- Carries a plain 50 mm h6 shaft in a ball bearing and locks to it, for either direction of rotation. Needed: 20,000 a year.
- Distances run from the ball plane, positive toward the locking end.
- Eight 19.05 mm balls on an 80 mm pitch circle; 0.03 mm of play in all across the diameter. The outer race's bottom is at a radius of 49.53 mm.
- Seal lips, 68.1 mm free bore, rub at ±13.4 to ±13.8 mm.
- Pressed-on flingers, 68.6 mm bore, sit at ±16.6 to ±21 mm.
- The housing's arch reaches out to +24 mm near the top. Locking is done from above, past it, with hand tools.
- For fitting, the whole bearing is turned edgewise and passes through a round mouth of 106 mm.
- Loads: 38 kN radial at standstill; 9.5 kN thrust, which the locking must hold.

The lips and flingers need a 68.7 mm land, and that leaves a 9.35 mm wall over the shaft: enough for about 9 mm of thread. So the ring locks with two M12 x 1.5 set screws, which hold in both directions.

They sit at +28 mm, where a straight 6 mm key just clears the arch, by about 0.5 mm. They are 62° apart, so with each 31° off the top both can be reached, and together they push the shaft against the far side of the bore. Tightened to 35 N m, each holds about 6.5 kN along the shaft, going by the handbook's 13 kN at 70 N m for a half-inch cup point. The second adds about three quarters of that, so the pair slips at some 11.4 kN. The handbook asks for a factor of at least 1.5 on that under steady load, which leaves 7.6 kN: the screws alone miss the 9.5 kN of thrust. A clamp collar rated for the full 9.5 kN must be added on the shaft, against the ring's end on the side that the thrust comes from.

The ring ends at +39 mm. Turned edgewise, its corner lies hypot(34.35, 39) = 52 mm from the centre, inside the mouth's 53 mm. The short end stops at -22 mm, just past the flinger.

It is turned from 100Cr6 tube, then drilled and tapped. Only the race is hardened, so the threads stay in soft steel. The race has a 9.9 mm radius, with shoulders 3.9 mm high for thrust.

The model, in CadQuery:

```python
"""Inner ring."""

import math

import cadquery as cq

mouth_chamfer = 0.3
bore, land, long_end = 50, 68.7, 39  # JIS B 1558 insert UC310; the bore is +0.021/0, for a 50 h6 shaft
short_end = 22
bore_round, land_round = 2, 0.8
ball = 19.05
pitch_circle = 80
race_radius = 9.9
radial_play = 0.03
screw = 12
screw_from_end = 11
screw_angles = (0, -62)
pitch_radius = pitch_circle / 2
inner_arc = pitch_radius - ball / 2 - radial_play / 4 + race_radius  # radius at which the race's arc is centred
screw_z = long_end - screw_from_end

race = (
    cq.Workplane("XZ")
    .moveTo(inner_arc, 0)
    .circle(race_radius)
    .revolve(360, (0, 0, 0), (0, 1, 0))
)

ring = (
    cq.Workplane("XZ")
    .moveTo(bore / 2, -short_end)
    .rect((land - bore) / 2, short_end + long_end, centered=False)
    .revolve(360, (0, 0, 0), (0, 1, 0))
    .edges(cq.selectors.RadiusNthSelector(0))
    .fillet(bore_round)
    .edges(cq.selectors.RadiusNthSelector(-1))
    .fillet(land_round)
    .cut(race)
)

for angle in screw_angles:
    x, y = math.cos(math.radians(angle)), math.sin(math.radians(angle))
    mouth = cq.Plane(
        origin=(land / 2 * x, land / 2 * y, screw_z), xDir=(0, 0, 1), normal=(x, y, 0)
    )
    ring = (
        ring.copyWorkplane(cq.Workplane(mouth))
        .pushPoints([(0, 0)])
        .cskHole(screw, screw + 2 * mouth_chamfer, 90, depth=land / 2)
    )

result = ring
```
